- Driven rear wheel of a clockwork tricycle, the same piece left and right.
- The axle's centre is 18.5 mm above the floor, and the tread's middle 35 mm from the toy's middle plane.
- Axle end: 1.8 mm steel, knurled up to 2.0 mm. It has a 2 mm shoulder at 31.5 mm from the middle plane and ends at least 38.5 mm from that plane.
- The winding key turns outside the left wheel, from 44.8 mm outward.
- It carries up to 0.6 N and passes up to 3 N mm. The user may hold it still while winding.
- Smooth indoor floors.
- Bench assembly with small hand presses. Once fitted, the wheel never comes off.
- Quantity: 60,000 a year.

At 60,000 a year a moulded wheel pays for its tool, and polypropylene is tough enough to be pressed over a knurl without splitting. The axle's height fixes the diameter at 37 mm.

The bore is 1.72 mm, 0.08 mm under the plain axle end, and the knurl bites deeper. It grips over 5.3 mm. A 0.4 mm chamfer on the inner side leads the axle in and makes room for its shoulder.

A solid wheel 7.4 mm wide would sink and cool slowly. The inner side is cored out and the outer side dished, which leaves a web of 2 mm between hub and rim.

The tread has 40 grooves. Each runs from the tread's middle to both sides. On the way its floor falls toward the axle, and at any one radius it grows wider, so the tool can part round the tread's middle and draw off sideways without slides. Measured from the rounded tyre, a groove is 0.8 mm deep in the middle and 0.2 mm at the sides. The tyre itself stands 0.07 mm higher at 0.6 mm to either side of its middle, and polypropylene gives enough to slip past that.

CAD program (CadQuery, mm):

```python
"""Rear wheel. Its outer face looks along +z; z = 0 is the tread's middle, 35 mm from the toy's middle plane."""

import math
import cadquery as cq

SEAT_D = 1.8
SEAT_BORE = SEAT_D - 0.08
REAR_D = 37
REAR_W = 7.4
REAR_RIBS = 40
TREAD = 0.8
TYRE_SHOULDER = 2.4
REAR_DISH = 8.7
WHEEL_WALL, WHEEL_HUB, WHEEL_FILLET = 2, 5, 0.5


def tread_groove(radius, width, start):
    """Half a groove, from z = start out over one shoulder."""
    sections = []
    for z, floor, wide in ((start, TREAD, 0.7), (width / 2 - 1.3, TREAD + 0.25, 0.8), (width / 2 + 0.1, TREAD + 1.9, 0.9)):
        points = [(radius - floor, -wide / 2), (radius + 1, -wide / 2 - 0.75), (radius + 1, wide / 2 + 0.75), (radius - floor, wide / 2)]
        sections.append(cq.Wire.makePolygon([cq.Vector(x, y, z) for x, y in points], close=True))
    return cq.Solid.makeLoft(sections, True)


def edges_at(points):
    return lambda e: e.geomType() == "CIRCLE" and any(math.dist((e.radius(), e.Center().z), p) < 0.01 for p in points)


r, side, hub, bore = REAR_D / 2, REAR_W / 2, WHEEL_HUB / 2, SEAT_BORE / 2
floor, rim = side - 2.2, r - TYRE_SHOULDER
core = [(hub, floor - WHEEL_WALL), (REAR_DISH + 1.2, floor - WHEEL_WALL), (REAR_DISH + 1.7, side - WHEEL_WALL), (rim - 1.3, side - WHEEL_WALL)]  # the inner side is cored out
wheel = (
    cq.Workplane("XZ")
    .moveTo(rim, -side)
    .threePointArc((r - 0.55, TYRE_SHOULDER / 2 - side), (r, 0))
    .threePointArc((r - 0.55, side - TYRE_SHOULDER / 2), (rim, side))
    .polyline(
        [(REAR_DISH, side), (REAR_DISH - 0.5, floor), (hub - 0.3, floor), (hub - 0.5, floor + 0.5), (bore, floor + 0.5),
         (bore, 0.4 - side), (bore + 0.4, -side), (hub - 0.1, -side), *core, (rim - 1, -side)],
        includeCurrent=True,
    )
    .close()
    .revolve(360, (0, 0, 0), (0, 1, 0))
    .edges()
    .filter(edges_at([*core, (REAR_DISH, side), (REAR_DISH - 0.5, floor)]))
    .fillet(WHEEL_FILLET)
)

groove = tread_groove(r, REAR_W, 0)
groove = groove.fuse(groove.mirror("XY"))
grooves = (
    cq.Workplane("XY")
    .polarArray(0, 180 / REAR_RIBS, 360, REAR_RIBS)
    .eachpoint(lambda loc: groove.moved(loc))
)

result = wheel.cut(grooves)
```
